- Closes the rear of a screwdriver module's housing tube and holds its cable socket. The plug is pushed in and pulled off here by hand.
- Datum: the tube's end face, z outward.
- Tube: 60 mm square outside with 2 mm corner radii, 55 mm inside. Square bosses fill its corners, 43.6 mm apart, with M3 threads on a 50 mm square.
- Socket on the axis, put in from inside with its leads already on: M15 × 1 thread with two flats 13.5 mm apart, and an 18 mm flange 1.8 mm thick that stays inside. Outside comes a nut 17 mm across flats, 3 mm high.
- The cable's screen ends on the socket's metal shell, whose flange must sit on bare metal of the cap. The cap is earthed through its four screws.
- Leads lie across the tube from about 3 mm below its end.
- IP40, indoors, rough handling.
- 1,500 a year.

A flat lid would close the tube, but the screws alone would then have to locate it. This cap has a rim 2 mm high, 43.2 × 54.6 mm outside, which drops between the corner bosses with 0.2 mm a side and stays above the leads. The rim is 2.5 mm wide; inside it the cap is plain, so the socket's 18 mm flange seats flat.

The socket's hole is 15.2 mm with flats 13.7 mm apart. The flats stop the socket from turning while its nut is tightened. With the flange inside, a pull on the cable presses it against the cap.

The plate is 3.5 mm thick. The M3 countersinks are 1.7 mm deep and leave 1.8 mm under the heads, and nothing stands proud at the corners.

It is milled from 6061-T6 plate in two set-ups and anodised black, with a 0.5 mm chamfer round the outer edge. The anodised layer insulates, so two places are masked and stay bare: the inner face round the socket's hole, 20 mm across, for the cable's screen, and the four countersinks, for the earth.

CAD program (OpenSCAD, mm):

```openscad
// Rear cap.

$fn = 96;

WIDTH = 60;
CORNER_R = 2;
CAP_H = 3.5;
LEAD_IN = 0.5;
M3_CLEARANCE_D = 3.4;
WALL = 2.5;
PORT_SQUARE = 50;
PORT_BOSS = 8.2;
// the rim enters the tube between its corner bosses
SPIGOT_H = 2;
SPIGOT_PLAY = 0.4;
SPIGOT_R = 2;
SPIGOT_X = WIDTH - 2 * PORT_BOSS - SPIGOT_PLAY;
SPIGOT_Y = WIDTH - 2 * WALL - SPIGOT_PLAY;
CAP_RIM = 2.5;
CAP_POCKET_R = 4.5;
CSK_D = 6.8;
SOCKET_D = 15;
SOCKET_FLATS = 13.5;
SOCKET_PLAY = 0.2;

eps = 0.01;

function grid(x, y) = [for (s = [[1, 1], [-1, 1], [-1, -1], [1, -1]]) [s[0] * x / 2, s[1] * y / 2]];

PORTS = grid(PORT_SQUARE, PORT_SQUARE);

module rounded_rectangle(x, y, r) {
    offset(r = r)
        square([x - 2 * r, y - 2 * r], center = true);
}

// rounded block on z = 0, its top edge chamfered by LEAD_IN
module lead_in_block(x, y, h, r) {
    hull()
        for (p = grid(x - 2 * r, y - 2 * r))
            translate(p) {
                cylinder(r = r, h = h - LEAD_IN);
                cylinder(r = r - LEAD_IN, h = h);
            }
}

// rim that enters the body
module spigot() {
    difference() {
        translate([0, 0, eps])
            mirror([0, 0, 1])
                lead_in_block(SPIGOT_X, SPIGOT_Y, SPIGOT_H + eps, SPIGOT_R);
        translate([0, 0, -SPIGOT_H - eps])
            linear_extrude(SPIGOT_H + 3 * eps)
                rounded_rectangle(SPIGOT_X - 2 * CAP_RIM, SPIGOT_Y - 2 * CAP_RIM, CAP_POCKET_R);
    }
}

// the socket's hole, with two flats against turning
module socket_hole() {
    translate([0, 0, -eps])
        linear_extrude(CAP_H + 2 * eps)
            intersection() {
                circle(d = SOCKET_D + SOCKET_PLAY);
                square([SOCKET_FLATS + SOCKET_PLAY, WIDTH], center = true);
            }
}

// 90 degree countersink, open at the cap's outer face
module screw_hole() {
    csk_h = (CSK_D - M3_CLEARANCE_D) / 2;
    translate([0, 0, -eps])
        cylinder(d = M3_CLEARANCE_D, h = CAP_H + 2 * eps);
    translate([0, 0, CAP_H - csk_h])
        cylinder(r1 = M3_CLEARANCE_D / 2, r2 = CSK_D / 2 + eps, h = csk_h + eps);
}

difference() {
    union() {
        lead_in_block(WIDTH, WIDTH, CAP_H, CORNER_R);
        spigot();
    }
    socket_hole();
    for (p = PORTS)
        translate(p)
            screw_hole();
}
```
